A drone's wing skins are cut away for an aileron. This part closes the wing ahead of the cut and holds the fixed eyes on which the aileron turns.

Datum: the hinge axis, with u along it from the control horn.

- Three eyes at u = −2.75, 242.75 and 486.35 each bring a tenon 3 mm wide and 4 mm high, centred on the axis's height.
- The cut-out runs from u = −6.3 to 489.9, and its front edge is 7 mm ahead of the axis.
- A foam core begins 10.3 mm ahead of the axis.
- The skins' inner faces lie 5.6 mm above and below the axis at u = −10, and 5.1 mm above and 5.5 mm below at u = 495.
- A stalled servo pulls with 85 N at u = 0, square to the axis and along the chord.
- Damp air and rain.
- 300 a year, for two to an aircraft.

Nearly all of the 85 N goes into the first eye, 2.75 mm from the horn. Everything else about this part is flat, so I cut it by laser from 2 mm phenolic laminate, which bonds well and stays stiff when damp. It needs no tool. The beam chars the cut edges, and the glue lies on them, so the laser leaves a little extra on them, and a file takes them back to clean laminate at the drawn size first.

The 2 mm sheet fits the 3.3 mm between the skins' cut edge and the core. Around a tenon of 3 × 4 mm it gives a glued area of 14 × 2 = 28 mm², so the stalled servo puts 3 MPa on the bond.

The strip is 501 mm long and passes the cut-out by 2.5 mm at each end, which covers the corners of the front edge. By itself it leaves the cut-out's two sides open: the skins gape there from the strip to the trailing edge, 11 mm high at the strip, and rain can run round the strip's ends into the wing. A flat strip can't reach round those corners, so I've asked the foam core's designer for two loose wedges of closed-cell foam, 10 mm wide and 49 mm long, which taper from 11 mm high at the strip to nothing at the trailing edge. One goes beside each end of the strip before the upper skin closes the wing, and is glued to both skins and to the strip's square end. The model still lacks both wedges, and no wing should be closed without them. The strip's own height tapers from 10.9 to 10.4 mm with the wing, which leaves 0.15 mm at each skin for adhesive. The three slots are 0.2 mm larger than the tenons. That lets the eyes line up on their tube before the adhesive sets.

The part in build123d (millimetres):

```python
"""Aileron strip. It is drawn along y, which is u, with z up and x = 0 at mid-thickness; the hinge axis runs 8.3 mm aft of that, at z = 0.
Each end is square, for a foam wedge that closes the side of the cut-out."""

import math
from build123d import *

BOND = 0.2  # adhesive line
BUTT = 0.08  # half the gap between the upper and lower skins where they meet at the wing's edges
PLATE = 2
JOINT_X = 436
TIP_X = 1130
ROOT_EDGE_Y, TIP_EDGE_Y = 5, 17
ROOT_CHORD, TIP_CHORD = 220, 160
WING_FOIL = (0.115, 0.025)  # thickness and camber, as shares of the chord
SKIN = 0.9
RIB_GAP = SKIN + 0.15
FLAP_CHORD = 40
FLAP_GAP = 7
FLAP_PLAY = 0.3
AILERON_HORN_X = 609
AILERON_HALF_L = 240
HORN_T = 1.9
KNUCKLE_T = 3
AILERON_KNUCKLES = [-HORN_T / 2 - FLAP_PLAY - KNUCKLE_T / 2,
                    *(HORN_T / 2 + k * AILERON_HALF_L + (2 * k - 1) * (FLAP_PLAY + KNUCKLE_T / 2) for k in (1, 2))]


def between(a, b, share):
    return a + (b - a) * share


def foil_point(share, chord, foil, side):
    """A point of a four-digit aerofoil with a blunt trailing edge; side is 1 above and -1 below."""
    thickness, camber = foil
    half = 5 * thickness * chord * (0.2969 * share ** 0.5 - 0.126 * share - 0.3516 * share ** 2 + 0.2843 * share ** 3 - 0.1036 * share ** 4)
    arch = (0.8 * share - share ** 2) / 0.16 if share < 0.4 else (0.2 + 0.8 * share - share ** 2) / 0.36
    return Vector(share * chord, camber * chord * arch + side * (half + share * SKIN + BUTT))


def wing_station(x):
    """Leading edge, chord and aerofoil of the wing."""
    share = max(x - JOINT_X, 0) / (TIP_X - JOINT_X)
    return between(ROOT_EDGE_Y, TIP_EDGE_Y, share), between(ROOT_CHORD, TIP_CHORD, share), WING_FOIL


def skin_height(station, y, side):
    edge_y, chord, foil = station
    return foil_point((y - edge_y) / chord, chord, foil, side).Y


AILERON_SWEEP = math.degrees(math.atan2(TIP_EDGE_Y + TIP_CHORD - ROOT_EDGE_Y - ROOT_CHORD, TIP_X - JOINT_X))
AILERON_Z = 2.7
AILERON_DROOP = math.degrees(math.atan2(AILERON_Z, FLAP_CHORD))


def hinge_y(station):
    return station[0] + station[1] - FLAP_CHORD


AILERON_PLAN = Pos(AILERON_HORN_X, hinge_y(wing_station(AILERON_HORN_X))) * Rot(0, 0, AILERON_SWEEP)
AILERON_HINGE = AILERON_PLAN * Pos(0, 0, AILERON_Z) * Rot(-AILERON_DROOP, 0, 0)
KNUCKLE_TENON = 4
STRIP_Y = -FLAP_GAP - 0.3 - PLATE / 2
hinge = AILERON_HINGE
station_at = wing_station
knuckles = AILERON_KNUCKLES

outline = []
for u, side in ((knuckles[0] - 6, -1), (knuckles[-1] + 6, -1), (knuckles[-1] + 6, 1), (knuckles[0] - 6, 1)):
    spot = (hinge * Pos(u, STRIP_Y + PLATE / 2)).position
    outline.append((u, skin_height(station_at(spot.X), spot.Y, side) - side * RIB_GAP - spot.Z))
with BuildPart() as strip:
    with BuildSketch(Plane.YZ):
        Polygon(*outline, align=None)
        with Locations(*[(u, 0) for u in knuckles]):
            Rectangle(KNUCKLE_T + BOND, KNUCKLE_TENON + BOND, mode=Mode.SUBTRACT)
    extrude(amount=PLATE / 2, both=True)

result = strip.part
```
